Each supply phase of a changeover switch ends in a fixed contact that carries 630 A from a bar into a swinging blade pair. Out and up from the shaft axis, the 35 mm bar bolts on with M12 at 86.5 out and 36 up, and the terminal ends at 104 out. The blades are 24 mm wide, reach 61 mm and swing from upright to 45°. Open, they stand 4 mm apart, with a further 2 mm of lead-in on each, and they grip with 74 N. Upright, they must be 12.5 mm clear; the arc should start 52 to 67 mm from the shaft. The housing wall's inner face is 52.2 out, and an insulating tube of 15 mm diameter is centred 43 out at shaft height. Six a switch make 120,000 a year, for dusty indoor use.

A flat stamping from 5 mm copper strip does the whole job. At 35 mm wide it has 175 mm², or 3.6 A/mm², and it spreads the 4 mm blade gap by 1 mm so that the springs bear on it. Silver plating keeps the joints sound.

The contact edge starts 26 mm out and 53.5 mm up, 14 mm beside the upright blade. It leans back 5° to 28 mm out at 30 mm up, and the blades leave the tip last, about 60 mm from the shaft, where the arc is wanted. The edge is 1 mm thick and bevelled 15° on both faces, reaching full thickness after 7.5 mm. Against a blade mouth of 8 mm that forgives about 3.5 mm of side error.

Inside the wall a shoulder drops to 12 mm up, 6.5 mm below the terminal. It hooks behind the wall when the bar pulls, and still clears the tube by 5 mm.

The part in OpenSCAD (millimetres):

```openscad
// Direction contact.

$fn = 96;

PLAY = 0.2;  // the usual clearance of a moulded or punched fit
BODY_W = 113;
WALL = 4.3;
CONTACT_T = 5;
TERMINAL_W = 35;
TERMINAL_END = 104;
TERMINAL_HOLE = 13;
ROWS = 72;
HOLE_Y = TERMINAL_END - TERMINAL_W / 2;
ROW_IN = (ROWS - TERMINAL_W) / 2;
ROW_OUT = (ROWS + TERMINAL_W) / 2;
SHOULDER = BODY_W / 2 - WALL - PLAY;
// the knife's tip leads: it stands where the arc should start, and the blades leave it last
KNIFE_Y = 26;
KNIFE_RAKE = 5;
HEEL_UP = 30;
KNIFE_TIP = [KNIFE_Y, ROW_OUT];
KNIFE_HEEL = [KNIFE_Y + (ROW_OUT - HEEL_UP) * tan(KNIFE_RAKE), HEEL_UP];
KNIFE_LAND = 1;
BEVEL = 15;
BEVEL_PAST = 10;
EAR_Y = 46;
EAR_UP = 12;
DIRECTION_OUTLINE = [
    [TERMINAL_END, ROW_IN, 1],
    [TERMINAL_END, ROW_OUT, 1],
    [KNIFE_TIP[0], KNIFE_TIP[1], 2.5],
    [KNIFE_HEEL[0], KNIFE_HEEL[1], 2.5],
    [EAR_Y, EAR_UP, 2.5],
    [SHOULDER, EAR_UP, 2],
    [SHOULDER, ROW_IN, 2]
];

eps = 0.01;

function xy(c) = [c[0], c[1]];
function unit(v) = v / norm(v);

// The arc of radius r that rounds corner p between its neighbours a and b.
function arc(a, p, b, r) =
    let (
        d = unit(p - a),
        e = unit(b - p),
        turn = atan2(d[0] * e[1] - d[1] * e[0], d * e),
        side = sign(turn),
        centre = p - d * r * tan(abs(turn) / 2) + side * r * [-d[1], d[0]],
        from = atan2(d[1], d[0]) - side * 90,
        steps = ceil($fn * abs(turn) / 360)
    )
    [for (i = [0:steps]) centre + r * [cos(from + turn * i / steps), sin(from + turn * i / steps)]];

// A profile from corners [x, y, radius].
module rounded(corners) {
    n = len(corners);
    polygon([
        for (i = [0:n - 1])
            each arc(xy(corners[(i + n - 1) % n]), xy(corners[i]), xy(corners[(i + 1) % n]), corners[i][2])
    ]);
}

// Cutter that bevels the edge from start to end, with the metal on its left:
// from height z upward, or downward if the angle is negative.
module bevel(start, end, z, angle) {
    along = end - start;
    slope = tan(angle);
    translate(start)
        rotate([0, 0, atan2(along[1], along[0])])
            translate([-BEVEL_PAST, 0, 0])
                rotate([90, 0, 90])
                    linear_extrude(height = norm(along) + 2 * BEVEL_PAST)
                        polygon([[-1, z - slope], [8, z + 8 * slope], [-1, z + 8 * slope]]);
}

difference() {
    linear_extrude(height = CONTACT_T, center = true)
        rounded(DIRECTION_OUTLINE);
    translate([HOLE_Y, ROWS / 2, 0])
        cylinder(d = TERMINAL_HOLE, h = CONTACT_T + 2 * eps, center = true);
    for (way = [1, -1])
        bevel(KNIFE_TIP, KNIFE_HEEL, way * KNIFE_LAND / 2, way * BEVEL);
}
```
